We need the block that holds the thrust bearings of an electric cylinder's screw and closes the lower end of its barrel. The datum is the joint with the barrel, on the screw's axis.

The barrel is 63 mm square with a 50 mm bore, and has M5 threads on a 52 mm square for M5 x 20 screws from below. The bearings are two 7201, each 12 x 32 x 10, with their top face 4 mm above the datum. A retainer inside the barrel presses on the outer rings, with four M4 x 16 screws on a 39 mm circle. It must touch the bearings before it touches the block. A 22 mm lock nut turns just below the bearings.

The belt box hangs underneath. It has a 40 mm hole and a 7 mm deck, with M5 x 16 screws at x ±14, y ±22. Thrust reaches 4 kN both ways. Yearly need: 600.

The bearing seat must run true to the barrel, so both locating features are cut in one set-up. One is a spigot 49.97 mm across and 3.5 high, the other the 32 H7 seat. The block is milled from 6061-T6 and anodised.

The seat is 19.5 mm deep for 20 mm of bearings. The pair stands 0.5 proud, and the retainer clamps the rings even if they are a little narrow. A 26 mm throat leaves a shoulder 3 mm wide under the outer ring and clears the 22 mm lock nut. The shoulder is 4 mm thick: 4,000 N / (π x 32 x 4) = 10 MPa in shear.

Below the 15 mm body a foot 39.8 mm across and 5 long centres the belt box and gives the seat its depth. The barrel screws' heads are sunk 6 mm, so the belt box lies flat against the underside.

The part in build123d (millimetres):

```python
"""Bearing block. The origin is on the screw's axis at the underside of the body, 15 below the joint with the barrel; +z points to the barrel."""

import math
from build123d import *

SLIP = 0.03  # play of spigots and close seats
CLEAR = {3: 3.4, 4: 4.5, 5: 5.5, 8: 9, 16: 17}  # clearance holes
PITCH = {3: 0.5, 4: 0.7, 5: 0.8, 6: 1, 8: 1.25}  # coarse threads
CORE = {3: 2.5, 4: 3.3, 5: 4.2, 6: 5, 8: 6.8}  # tap drills
BOX_SCREWS = [(x, y) for x in (-14, 14) for y in (-22, 22)]
BARREL_SQ = 63
BARREL_R = 4.5
BLOCK_H = 15
TIE_SQ, TIE_BORE, TIE_SINK = 52, 9, 6  # four M5, from below into the barrel
BORE = 50
BLOCK_TOP_SPIGOT, BLOCK_FOOT_D, BLOCK_FOOT, FOOT_PLAY, BLOCK_THROAT = 3.5, 40, 5, 0.2, 26
BEARING_OD = 32
BEARING_W = 10
CLAMP_GAP = 0.5  # the pair stands proud of its seat, so the retainer clamps it even at its least width
SEAT_DEEP = 2 * BEARING_W - CLAMP_GAP
RETAINER_PCD = 39
UP = (Align.CENTER, Align.CENTER, Align.MIN)
DOWN = (Align.CENTER, Align.CENTER, Align.MAX)
FLIP = Rot(180, 0, 0)


def points(pattern):
    return [(round(place.position.X, 3), round(place.position.Y, 3)) for place in pattern.local_locations]


TIE_HOLES = points(GridLocations(TIE_SQ, TIE_SQ, 2, 2))
RETAINER_HOLES = points(PolarLocations(RETAINER_PCD / 2, 4))
BLIND = {"cover": 9, "tension": 11, "box": 10.5, "retainer": 12, "nut": 12}  # depths of blind threads


def drilled_depth(d, thread):
    """A blind hole is drilled three pitches deeper than its thread."""
    return thread + 3 * PITCH[d]


def tapped_hole(d, thread):
    """The metal that a blind thread takes away, from z = 0 downward."""
    core, depth = CORE[d] / 2, drilled_depth(d, thread)
    return turned([(0, 0), (d / 2, 0), (d / 2, -thread), (core, -thread), (core, -depth), (0, -depth - core * math.tan(math.radians(20)))])


def turned(profile):
    with BuildPart() as part:
        with BuildSketch(Plane.XZ):
            Polygon(*profile, align=None)
        revolve(axis=Axis.Z)
    return part.part


top = BLOCK_H + BLOCK_TOP_SPIGOT
with BuildPart() as block:
    with BuildSketch():
        RectangleRounded(BARREL_SQ, BARREL_SQ, BARREL_R)
    extrude(amount=BLOCK_H)
    Cylinder((BORE - SLIP) / 2, top, align=UP)
    Cylinder((BLOCK_FOOT_D - FOOT_PLAY) / 2, BLOCK_FOOT, align=DOWN)
    with Locations((0, 0, top)):
        CounterBoreHole(BLOCK_THROAT / 2, BEARING_OD / 2, SEAT_DEEP)  # H7 seat for two 7201
        with Locations(*RETAINER_HOLES):
            add(tapped_hole(4, BLIND["retainer"]), mode=Mode.SUBTRACT)
    with Locations(*[Pos(x, y) * FLIP for x, y in TIE_HOLES]):
        CounterBoreHole(CLEAR[5] / 2, TIE_BORE / 2, TIE_SINK)
    with Locations(*[Pos(x, y) * FLIP for x, y in BOX_SCREWS]):
        add(tapped_hole(5, BLIND["box"]), mode=Mode.SUBTRACT)

result = block.part
```
